Subject: top end of a bellows-sealed lift in a vacuum chamber, 150 a year.

The part closes the bellows, leak-tight against the air inside, and joins what the lift carries to its shaft. Heights count from the bellows' top.

Below: an edge-welded 316L bellows, 26 inside and 46 outside, of 0.15 mm foil, to be welded on at its outer rim. On the axis stands a 10 mm shaft whose end face lies at 0, with an M7 x 1 thread usable to 10.5 deep.

Above: an aluminium bracket with a 5 mm foot. It has three M4 clearance holes on radius 15, the first pointing outward, and two for 3 mm dowels, 17 either side of the axis, square to that. The dowels must bring it back to its place after cleaning.

The air pushes up with 103 N, the compressed bellows with an estimated 27. The bay is 50 wide. Fluorine plasma reaches the part.

Nothing may pierce this cap, so every hole from above is blind. The M4 threads are drilled 7.3 mm deep and the dowel holes 5; in a disc 10 mm thick that leaves at least 2.7 mm of solid metal against the air.

The bellows' foil is only 0.15 mm thick and would burn away before a 10 mm disc melted. A groove 1 mm wide and 1.5 deep therefore leaves a lip 0.8 mm thick at the rim, which heats quickly. The disc is 46 mm across, like the bellows. 316L matches the bellows for welding and stands the fluorine.

An M7 stud, 9 mm long, screws into the shaft until the cap's shoulder seats on its end. The thread's relief is 5.5 mm across, so 130 N / 23.8 mm² = 5.5 MPa. Stud, shoulder and weld lip are turned in one chucking, so the bellows stands true to the shaft.

The part in CadQuery (millimetres):

```python
"""Blind cap. Closes the bellows of the finger lift; its M7 stud takes the shaft, and two dowels place what it carries."""

import cadquery as cq

COARSE = {3: 0.5, 4: 0.7, 5: 0.8, 6: 1, 7: 1, 8: 1.25}  # metric pitches
PRESS = 0.02  # holes for dowel pins are reamed so much under size
DOWEL_D = 3
CAP_PIN_R = 17
CAP_PIN_DEEP = 5
CAP_T = 10
CAP_STUD_D = 7
CAP_STUD_L = 9
CAP_SCREW_R = 15
BELLOWS_OUT = 46
WELD_LIP = 0.8


def threaded_end(d, shoulder, tip):
    """The profile of a male thread, from the relief at its shoulder to the chamfer at its tip."""
    pitch = COARSE[d]
    root, step = d / 2 - 0.75 * pitch, pitch if tip > shoulder else -pitch
    return [(root, shoulder), (root, shoulder + 1.5 * step), (d / 2, shoulder + 2.25 * step), (d / 2, tip - 0.75 * step), (root, tip)]


r = BELLOWS_OUT / 2
profile = [
    (0, CAP_T),
    (r, CAP_T),
    (r, WELD_LIP + 1),
    (r - 1.5, WELD_LIP + 1),
    (r - 1.5, WELD_LIP),
    (r, WELD_LIP),
    (r, 0),
    *threaded_end(CAP_STUD_D, 0, -CAP_STUD_L),
    (0, -CAP_STUD_L),
]

cap = cq.Workplane("XZ").polyline(profile).close().revolve(360, (0, 0), (0, 1))
cap = (
    cap.faces(">Z").workplane(origin=(0, 0, CAP_T))
    .polarArray(CAP_SCREW_R, 0, 360, 3)
    .hole(4, 7.3)
)
cap = (
    cap.faces(">Z").workplane(origin=(0, 0, CAP_T))
    .polarArray(CAP_PIN_R, 90, 360, 2)
    .hole(DOWEL_D - PRESS, CAP_PIN_DEEP)
)

result = cap
```
